Rain must not get between the two halves of a robotic mower's body. The lower half has a groove 4.5 mm wide and 3.0 mm deep. Its centreline is a rectangle of 464.5 × 220.5 mm with corners of 26.25 mm radius. The upper half closes flat on the groove, drawn down by 14 screws outside it, up to 128 mm apart, so the plastic bows a little between them. The seal is laid in by hand. The body is opened for repair and must seal again afterwards, after summers in the sun and winters in a shed. 20,000 a year.

The seal must fill a fixed groove, follow flanges that bow between screws, and recover after years of squeeze. Silicone does this: it stays soft in the cold and takes little set.

I choose a round cord of 3.8 mm. In a groove 3.0 mm deep it is squeezed by 0.8 mm, or 21%, which leaves something in hand where the flange lifts. Its section is 11.3 mm² and the groove's is 13.5 mm², so the rubber has room to spread and the halves still close plastic on plastic.

It is pressed as one closed ring in the groove's own outline. A cut length of cord would need a glued joint, which is where such a seal leaks first. The moulded corners also lie in the groove by themselves, so nobody stretches the ring round them.

The model, in build123d:

```python
"""Body seal. Silicone cord in the lower half's groove; the upper half squeezes it by a fifth.
x runs forward from the mower's rear axle, so the ring's middle lies at x = 142; z = 0 is the middle of the cord."""

from build123d import *

BODY_X = (-88.0, 372.0)
BODY_Y = 108.0
BODY_CORNER = 24.0
GROOVE_W = 4.5
SEAL_CORD = 3.8


def outline_face(grow):
    with BuildSketch() as outline:
        with Locations((sum(BODY_X) / 2, 0)):
            RectangleRounded(BODY_X[1] - BODY_X[0] + 2 * grow, 2 * (BODY_Y + grow), BODY_CORNER + grow)
    return outline.sketch


with BuildPart() as seal:
    path = outline_face(GROOVE_W / 2).wire()
    with BuildSketch(Plane(path @ 0, z_dir=path % 0)):
        Circle(SEAL_CORD / 2)
    sweep(path=path)

result = seal.part
```
